- The "measure" key on the side of a surveying instrument, pressed by feel while the user looks through the telescope.
- Datum: the floor of a pocket in the plastic side cover. The pocket is 10.9 × 18.9 mm with 4.8 mm corners.
- A 4 mm hole goes through the middle of the floor. Behind it is a switch with a 3 mm button, whose top is 1.4 mm below the floor; it works at 1.6 N.
- Round the pocket the cover's surface slopes toward the front by about 35°. It cuts the floor off about 4.1 mm in front of the hole's middle, so the pocket has no front wall.
- The key is 26 mm to one side of the instrument's turning axis, so a press tries to turn it: 4 N at most.
- The pocket must stay watertight (IP65) from -20 to +50 °C, in sun.
- Gloved fingers; 3,000 a year.

Button and seal can be one piece of rubber. EPDM stands sun and frost and is pressed in a simple mould. Its orange colour makes the key easy to find.

The key is a hollow cap, 10.5 × 18.5 mm, with 0.2 mm of play in the pocket. Its 0.8 mm skirt is bonded to the floor all round to keep water out. With the floor at the depth given, water would get in: the skirt's front side lies 4.45 to 5.25 mm from the middle, beyond the end of the floor, and would hang up to 1 mm clear of the cover. So the cover's designer is asked to set the floor, its hole and the switch 1.5 mm deeper before either part is made, and the skirt's foot and the plunger's tip are drawn to suit (TRIGGER_X = 91). The 35° slope then meets the floor's level 1.5 / tan 35° = 2.1 mm further forward, 6.2 mm from the middle, so the floor reaches under the whole skirt. The face is a 0.9 mm membrane that gives under the finger. Membrane and switch together take an estimated 3.5 N, which is 3.5 × 0.026 = 0.09 N m about the turning axis.

A plunger hangs from the membrane and reaches 1.3 mm through the floor, so it stops 0.1 mm short of the button. At 3.3 mm its tip clears the 4 mm hole.

The face leans 29°, close to the cover's slope, so the finger meets it squarely. Fifteen small raised dots tell the finger where it is.

The model, in build123d:

```python
"""Trigger key, in the instrument's coordinates: z runs up the turning axis from the tripod, x points out of the pocket and -y to the front.

The pocket's floor is at x = 91, 1.5 deeper than the brief gives it, so that it reaches under the whole skirt. The middle of its hole is at y = -26, z = 144.5.
"""

import math
from build123d import *

RIGHT = (1, 0, 0)


def slope(angle):
    return math.tan(math.radians(angle))


TRIGGER_Y, TRIGGER_Z, TRIGGER_SIZE, TRIGGER_X = -26, 144.5, (10.5, 18.5), 91
KEY_SKIRT, KEY_MEMBRANE, KEY_PLUNGER = 0.8, 0.9, 1.3  # 3.5 N works a key, which is 0.09 N m in azimuth


def across(x):
    """The plane at x, with y and z as its axes."""
    return Plane.YZ.offset(x)


def turning(points):
    return 1 if sum(p[0] * q[1] - q[0] * p[1] for p, q in zip(points, [*points[1:], points[0]])) > 0 else -1


def outline(points, plane=Plane.XY):
    """A sketch through the corners (u, v) or (u, v, radius)."""
    points, runs = list(points)[::turning(points)], []
    for before, here, after in zip(points[-1:] + points[:-1], points, points[1:] + points[:1]):
        p, radius = Vector(*here[:2]), here[2] if len(here) > 2 else 0
        a, b = (Vector(*before[:2]) - p).normalized(), (Vector(*after[:2]) - p).normalized()
        half = math.radians(a.get_angle(b)) / 2
        reach = radius / math.tan(half)
        runs.append((p + a * reach, p + (a + b).normalized() * (radius / math.sin(half) - radius), p + b * reach) if radius else (p,))
    edges = []
    for run, following in zip(runs, runs[1:] + runs[:1]):
        edges += [Edge.make_three_point_arc(*run)] if len(run) > 1 else []
        edges += [Edge.make_line(run[-1], following[0])] if (run[-1] - following[0]).length > 1e-6 else []
    return plane * Face(Wire(edges))


def inset(points, by):
    """The same corners with every side moved inward."""
    way, moved = turning(points), []
    for before, here, after in zip([points[-1], *points[:-1]], points, [*points[1:], points[0]]):
        p = Vector(*here[:2])
        a, b = (p - Vector(*before[:2])).normalized(), (Vector(*after[:2]) - p).normalized()
        q = p + Vector(-a.Y - b.Y, a.X + b.X) * (way * by / (1 + a.dot(b)))
        convex = 1 if a.cross(b).Z * way > 0 else -1
        moved.append((q.X, q.Y, max(here[2] - convex * by, 0.3)) if len(here) > 2 and here[2] else (q.X, q.Y))
    return moved


def oblong(u0, u1, v0, v1, radius=0):
    return [(u0, v0, radius), (u1, v0, radius), (u1, v1, radius), (u0, v1, radius)]


def centred(at, size, radius=0):
    return oblong(at[0] - size[0] / 2, at[0] + size[0] / 2, at[1] - size[1] / 2, at[1] + size[1] / 2, radius)


def drafted(points, plane, depth, draft):
    """An extrusion from the plane that narrows by the draft angle; a negative depth goes against the normal."""
    return Solid.make_loft([outline(points, plane).outer_wire(), outline(inset(points, abs(depth) * slope(draft)), plane.offset(depth)).outer_wire()], ruled=True)


def peg(at, way, d, length, draft=0.0):
    """A round boss or pin from a point, which narrows by the draft angle."""
    plane = Plane(at, z_dir=way)
    return Solid.make_cone(d / 2, d / 2 - length * slope(draft), length, plane) if draft else Solid.make_cylinder(d / 2, length, plane)


def beyond(plane):
    """All that lies on the side to which the plane's normal points."""
    return Solid.make_box(900, 900, 400, Plane(plane.from_local_coords((-450, -450, 0)), plane.x_dir, plane.z_dir))


def trigger_shape(grow=0.0):
    return inset(centred((TRIGGER_Y, TRIGGER_Z), TRIGGER_SIZE, 4.6), -grow)


def side_key(shape, y, face):
    """A thin skirt and a membrane, which carries the plunger."""
    with BuildPart() as hollow:
        add(drafted(shape(-KEY_SKIRT), across(TRIGGER_X), 12, 2))
        add(beyond(face.offset(-KEY_MEMBRANE)), mode=Mode.SUBTRACT)
        fillet(hollow.faces().sort_by(Axis.X)[-1].edges(), 0.4)
    with BuildPart() as key:
        add(drafted(shape(), across(TRIGGER_X), 12, 2))
        add(beyond(face), mode=Mode.SUBTRACT)
        fillet(key.faces().sort_by(Axis.X)[-1].edges(), 1.1)
        add(hollow.part, mode=Mode.SUBTRACT)
        add(peg((TRIGGER_X - KEY_PLUNGER, y, TRIGGER_Z), RIGHT, 3.3, 12, -3).cut(beyond(face.offset(-KEY_MEMBRANE / 2))))
    return key.part


face = Plane((100, TRIGGER_Y, TRIGGER_Z), (0, 0, 1), (1, -0.55, 0))
with BuildPart() as key:
    add(side_key(trigger_shape, TRIGGER_Y, face))
    add([peg(face.from_local_coords((2.3 * r, 2.6 * c, -0.3)), face.z_dir, 1.7, 0.7, 35) for r in range(-2, 3) for c in (-1, 0, 1)])  # grip dots

result = key.part
```
